- Job: passes a servo's turn from a loose gear to a robot's neck post, and gives way when a child forces the head. One sweep of the servo must then restore the alignment.
- Datum: top of the post's lower bearing, heights upward.
- Post: stem about 13.6 mm across, with two opposite keyways 4 wide whose floors lie 5.8 mm from the axis.
- Gear: free on the post under a shoulder, and needs holding up. Its greased nylon cup opens downward from 17.2 (floor) to 14.0, 20 mm bore, with two opposite grooves 0.85 deep with 40° flanks.
- Frame: a window 23.6 wide behind the post, in a plate 1.5 to 3.5 mm behind the axis.
- Slip: about 0.12 N·m; the servo gives 0.19.
- Range 60° each way. Just beyond, a stop must take 1.5 N·m.
- 20,000 a year.

The slip torque calls for springs, and moulded acetal can form them with the ring in one piece. Two fingers, 6 mm wide, 1.3 thick and 9.8 long to the nose, give 8.5 N/mm. Lifted 0.6 mm on the 40° flanks, with friction of 0.15, they hold 2 x 8.5 x 0.6 x 10 x tan 48.5° = 0.12 N·m. Bent fully, by 0.8 mm, they see about 40 MPa.

There are only two grooves, so the head can click in again only straight or half round, and the stops rule out the second.

A ring 4.8 mm high carries two keys for the post. Two staves between the fingers reach up to the cup's floor and hold the gear.

A lug 4 mm wide reaches out to 13.3 mm and meets the window's edge at 64°. 1.5 N·m puts 124 N on it. The keys overlap the keyways' flanks by about 0.63 mm, so they bear with 1500 / (2 x 6.2 x 0.63 x 4.8) = 40 MPa, below acetal's yield of about 65 MPa.

CAD program (CadQuery, mm):

```python
"""Neck clutch. Keyed to the post. Two staves carry the gear, and two spring fingers lie in its cup. The lug meets the frame 64 degrees to
each side, so a forced head spares servo and lead, and one sweep clicks it home. z is measured up from the ground under the robot: the
brief's datum, the top of the lower bearing, lies at z = 147.4"""

import math
import cadquery as cq

FRONT, REAR = -1, 1
LEFT, RIGHT = 1, -1
RIB_DRAFT = 0.5
BORE_DRAFT = 0.6
PLAY = 0.2
LEAD_IN = 0.3
RIB_T = 1.6
CLUTCH_R, CUP_R, GROOVE_DEPTH, DETENT_RAMP, DETENT_PRELOAD = 10, 12, 0.85, 40, 0.2
FINGER_W, FINGER_T, FINGER_L, FINGER_FACE, NOSE_L, NOSE_R = 6, 1.3, 9.8, 9.2, 1.9, 0.8
STUB_D = 14
KEY_W = 4
KEY_R = 5.8
NECK_GEAR_Z = 166.1
NECK_GEAR_FACE = 5
NECK_STOP = (13.3, 4)
NECK_SHOULDER, NECK_CUP = NECK_GEAR_Z + NECK_GEAR_FACE, (NECK_GEAR_Z - 4.7, NECK_GEAR_Z - 1.5)  # the cup's mouth and floor
NECK_CLUTCH_Z = (147.6, NECK_CUP[1] - 0.5 - NOSE_L - FINGER_L)  # the ring that carries the fingers


def lean(length, draft):
    return abs(length) * math.tan(math.radians(draft))


def blend(first, last, start, end):
    """Lofts from one sketch at height start to another at height end."""
    return (
        cq.Workplane("XY")
        .placeSketch(first.moved(cq.Location((0, 0, start))), last.moved(cq.Location((0, 0, end))))
        .loft(ruled=True)
    )


def oblong(u0, u1, v0, v1, r=0, inset=0):
    sketch = (
        cq.Sketch()
        .push([((u0 + u1) / 2, (v0 + v1) / 2)])
        .rect(abs(u1 - u0) - 2 * inset, abs(v1 - v0) - 2 * inset)
        .reset()
    )
    return sketch.vertices().fillet(r - inset).reset() if r else sketch


def pad(u0, u1, v0, v1, start, end, draft, r=0):
    """An oblong block along z that narrows from start to end."""
    return blend(oblong(u0, u1, v0, v1, r), oblong(u0, u1, v0, v1, r, lean(end - start, draft)), start, end)


def finger_base(inset=0):
    """The outline of the disc or ring that carries the fingers."""
    face = FINGER_FACE - lean(FINGER_L, BORE_DRAFT)
    r = math.hypot(face, FINGER_W / 2 + PLAY)
    return cq.Sketch().circle(r - inset).rect(2 * (face - inset), 4 * r, mode="i")


def detent_finger(root):
    """A spring finger along z. It stands as moulded, so its nose reaches into the groove's flanks by the preload."""
    nose, tip, foot = root + FINGER_L, root + FINGER_L + NOSE_L, FINGER_FACE - lean(FINGER_L, BORE_DRAFT)
    apex = CLUTCH_R + GROOVE_DEPTH + DETENT_PRELOAD
    vee_foot = FINGER_FACE - 0.3
    half = (apex - vee_foot) / math.tan(math.radians(DETENT_RAMP))
    vee = (
        cq.Workplane("XY", origin=(0, 0, nose))
        .polyline([(vee_foot, -half), (apex, 0), (vee_foot, half)])
        .close()
        .extrude(NOSE_L)
        .edges("|Z")
        .edges(">X")
        .fillet(NOSE_R)
    )
    ramp = (
        cq.Workplane("XZ")
        .polyline([(apex, tip - 1), (apex, tip), (apex - 1, tip)])
        .close()
        .extrude(FINGER_W, both=True)
    )
    return (
        cq.Workplane("XZ")
        .polyline([(foot - FINGER_T, root), (foot, root), (FINGER_FACE, nose), (FINGER_FACE, tip), (FINGER_FACE - FINGER_T + 0.02, tip)])
        .close()
        .extrude(FINGER_W, both=True)
        .intersect(pad(0, CUP_R, -FINGER_W / 2, FINGER_W / 2, root, tip, BORE_DRAFT))
        .union(vee)
        .cut(ramp)
    )


def stem_r(z):
    """The drafted stem of the neck post at that height."""
    return STUB_D / 2 - lean(NECK_SHOULDER - z, BORE_DRAFT)


(low, high), stave = NECK_CLUTCH_Z, FINGER_FACE - PLAY

# the bore, with a lead-in at its mouth and a key down both sides
bore_r, key_play = stem_r(high) + 0.05, 0.03
bore = (
    cq.Workplane("XZ")
    .polyline([(0, high), (bore_r + LEAD_IN, high), (bore_r, high - LEAD_IN), (bore_r - lean(high - low, BORE_DRAFT), low), (0, low)])
    .close()
    .revolve(360, (0, 0, 0), (0, 1, 0))
)
for way in (LEFT, RIGHT):
    bore = bore.cut(
        pad(way * (KEY_R + key_play), way * STUB_D, key_play - KEY_W / 2, KEY_W / 2 - key_play, low, high, RIB_DRAFT)
    )

clutch = blend(finger_base(), finger_base(lean(high - low, RIB_DRAFT)), high, low)
clutch = clutch.union(pad(-NECK_STOP[1] / 2, NECK_STOP[1] / 2, STUB_D / 2, NECK_STOP[0], high, low, RIB_DRAFT, 0.5))
for way in (FRONT, REAR):
    clutch = clutch.union(
        pad(-FINGER_W / 2, FINGER_W / 2, way * (stave - RIB_T), way * stave, high, NECK_CUP[1], RIB_DRAFT)
    )
finger = detent_finger(high)
clutch = clutch.union(finger).union(finger.rotate((0, 0, 0), (0, 0, 1), 180)).cut(bore)

result = clutch
```
